Each front wheel of a pool cleaner is open on its outside. This part closes it, keeps leaves out and gives the wheel its face.

Measured outward from the robot's middle (x), about the wheel's axis, in mm:
- The wheel has a recess 91.8 across with its floor at x 144. Inside that is a bore of 82, with a bead that narrows it to 81 between x 142.7 and 143.1.
- The wheel is held on its axle by an M5 pan head screw, 9.5 across, on a washer 15 across whose outer face is at x 129.3. The washer stands still while the wheel turns. The screw must be reached with this part in place.
- Nothing may stand out beyond x 148.
- Laid on its side and full of water, the robot can put 100 N on it.
- Behind the bore the wheel is closed by a web, whose outer face is at x 119. Under water only 0.15 kg rests on the front axle, so the two front wheels must fill with water.
- Sun, chlorine, knocks against pool edges.

Volume: 120,000 a year.

A round, thin part that snaps in and takes knocks suits polypropylene, injection moulded with walls of about 2 mm. Plain polypropylene turns brittle in the sun, so it must be a black, UV-stabilised impact copolymer.

The rim, 91.2 mm across, sits on the recess's floor, so a load from outside goes into the wheel and not into the snap. Behind it a skirt of 80.8 mm passes the bead, and its barb of 81.8 mm catches behind, 0.4 mm all round. The skirt tapers toward its end to find the bore.

The face is a low dome inside a rim that reaches x 147, with a shallow groove between them. Toward the middle it falls into a funnel with an 18 mm hole. That lets a screwdriver and the 15 mm washer through, so the wheel comes off with its cap on. The funnel goes on as a neck to x 130.3, 1 mm short of the washer's face, so that here only a gap of about 1.6 mm round the washer leads behind the dome.

With that gap alone, about 45 cm³ of air would stay above it, and the two front wheels together would lift about 0.09 kg of the 0.15 kg off the front axle. So the dome has three vents of 5 mm, evenly spaced on a circle of 70 mm. Each lets air out as it passes the top, and is still too small for leaves. Surface tension shuts a vent once the air reaches only about 6 mm below its middle, so about 11 cm³ stays in each wheel. The pair then lifts about 0.02 kg, and 0.13 kg is left on the axle. Vents of 3 mm would shut at about 10 mm and keep 17 cm³.

The model, in CadQuery:

```python
"""Front hub cap. It is built about z, which is the brief's x: z = 0 is the robot's middle, and the face looks to +z."""

import math
import cadquery as cq

FRONT_R = 52
BAND = 2.8
LUG_H = 2.7
COG_H = 3
RIM_WALL = 2.2
BEAD, BEAD_RAMP = 0.5, 35  # the hub cap snaps behind it; the ramp lets the wheel be stripped from its core
FACE_X = 147  # outer face of the hub cap's rim
CAP_X, HUB_HOLE = 144, 18  # seat of the hub cap, diameter of the hole in its middle
AXLE_END = 128.3
VENTS, VENT_D, VENT_CIRCLE = 3, 5, 70  # holes in the dome that let the air out under water: count, diameter, diameter of their circle


def tan(degrees):
    return math.tan(math.radians(degrees))


def rim_radii(radius):
    """Of a wheel: the unstretched band's seat, the floor between the ribs, the bore."""
    seat = radius - LUG_H - BAND
    return seat, seat - COG_H - 0.3, seat - COG_H - 0.3 - RIM_WALL


def cap_face(radius):
    """Radius and x of a hub cap's face: a funnel, a low dome and the groove inside its rim."""
    rim, hole = rim_radii(radius)[0] - 0.9, HUB_HOLE / 2
    return rim, [(hole + 3, FACE_X - 6), (hole + 9, FACE_X - 3), (0.6 * rim, FACE_X - 0.5), (0.76 * rim, FACE_X - 0.3), (rim - 4, FACE_X - 1.1)]


radius = FRONT_R

(rim, face), skirt, hole = cap_face(radius), rim_radii(radius)[2] - BEAD - 0.1, HUB_HOLE / 2
neck, barb = FACE_X - 10, CAP_X - 1.25 - BEAD / tan(BEAD_RAMP)
inside = [(r + 0.6, z - 2.1) for r, z in face[:-1]] + [(skirt - 1.8, FACE_X - 2.7)]

cap = (
    cq.Workplane("XZ")
    .spline(face)
    .threePointArc((rim - 2, FACE_X), (rim, CAP_X + 1.4))
    .lineTo(rim, CAP_X)
    .lineTo(skirt, CAP_X)
    .lineTo(skirt, CAP_X - 1.25)
    .lineTo(skirt + BEAD, barb)
    .lineTo(skirt + BEAD, barb - 0.5)
    .lineTo(skirt - 0.4, CAP_X - 5.5)
    .lineTo(skirt - 1.6, CAP_X - 5.5)
    .lineTo(*inside[-1])
    .spline(inside)
    .moveTo(*inside[0])
    .lineTo(hole + 1.9, neck)
    .lineTo(hole + 1.6, AXLE_END + 2)
    .lineTo(hole - 0.2, AXLE_END + 2)
    .lineTo(hole, neck)
    .threePointArc((hole + 0.8, FACE_X - 7.7), face[0])
    .wire()
    .revolve(360, (0, 0, 0), (0, 1, 0))
)
vents = cq.Workplane("XY").polarArray(VENT_CIRCLE / 2, 0, 360, VENTS).circle(VENT_D / 2).extrude(2 * FACE_X)

result = cap.cut(vents)
```
